Thin PCR plates buckle if a heat sealer presses them while they stand on their tubes. A loose support is to carry them instead.

- It stands in a nest of 128.4 × 86.2 mm, 3 mm deep, made for plates of 127.76 × 85.48 mm.
- The PCR plate has 96 tubes, 12 × 8 at 9 mm pitch, centred on the nest. They are 6 mm in diameter and hang 21 mm below its deck. They must bear no load.
- A hot plate presses from above with up to 150 N.
- Support and PCR plate together may be 45 mm high at most.
- The user lifts it in and out by hand and wipes it with 70% ethanol.
- One comes with each machine, so 1,000 a year.

The deck must carry the force and the tubes none, so the block is a drilled table. At 22 mm high it holds the tips of the 21 mm tubes 1 mm above the nest floor.

I mill it from aluminium, which ethanol does not attack. The 96 holes are 6.3 mm, which leaves 0.15 mm round each tube. They go right through, so they are simple to drill and to clean. A 0.5 mm countersink leads the tubes in and still leaves 1.7 mm of flat deck between holes.

The foot has the standard 127.76 × 85.48 mm outline and is 6 mm high, so it stands in the nest like any plate and 3 mm shows above it. Higher up, the block narrows to 110 × 74 mm. That takes a quarter off the section, so there is less metal to lift and to draw heat from the seal, and about 2 mm remains outside the outer holes.

The part in FreeCAD (millimetres):

```python
"""Adapter. Stands in the nest and carries a PCR plate by its deck; the tubes of 0.2 ml, 6 x 21, hang free."""

import FreeCAD as App
import Part
from FreeCAD import Vector

chamfer_wide = 0.5
sbs = (127.76, 85.48)
well_pitch = 9
adapter_high, adapter_flange, adapter_neck, adapter_well = 22, 6, (110, 74), 6.3


def rounded_box(size, radius, low, high):
    wide, deep = size
    box = Part.makeBox(wide, deep, high - low, Vector(-wide / 2, -deep / 2, low))
    upright = [e for e in box.Edges if e.BoundBox.ZLength > (high - low) / 2]
    return box.makeFillet(radius, upright)


flange = rounded_box(sbs, 3, 0, adapter_flange)  # SBS plate
neck = rounded_box(adapter_neck, 3, adapter_flange, adapter_high)
adapter = flange.fuse(neck).removeSplitter()

sink_low = adapter_high - chamfer_wide
well = Part.makeCylinder(adapter_well / 2, sink_low).fuse(
    Part.makeCone(adapter_well / 2, adapter_well / 2 + chamfer_wide, chamfer_wide, Vector(0, 0, sink_low))
)
wells = [  # wells 96
    well.translated(Vector((i - 5.5) * well_pitch, (j - 3.5) * well_pitch, 0))
    for i in range(12)
    for j in range(8)
]
adapter = adapter.cut(wells)

result = adapter
Part.show(result)
```
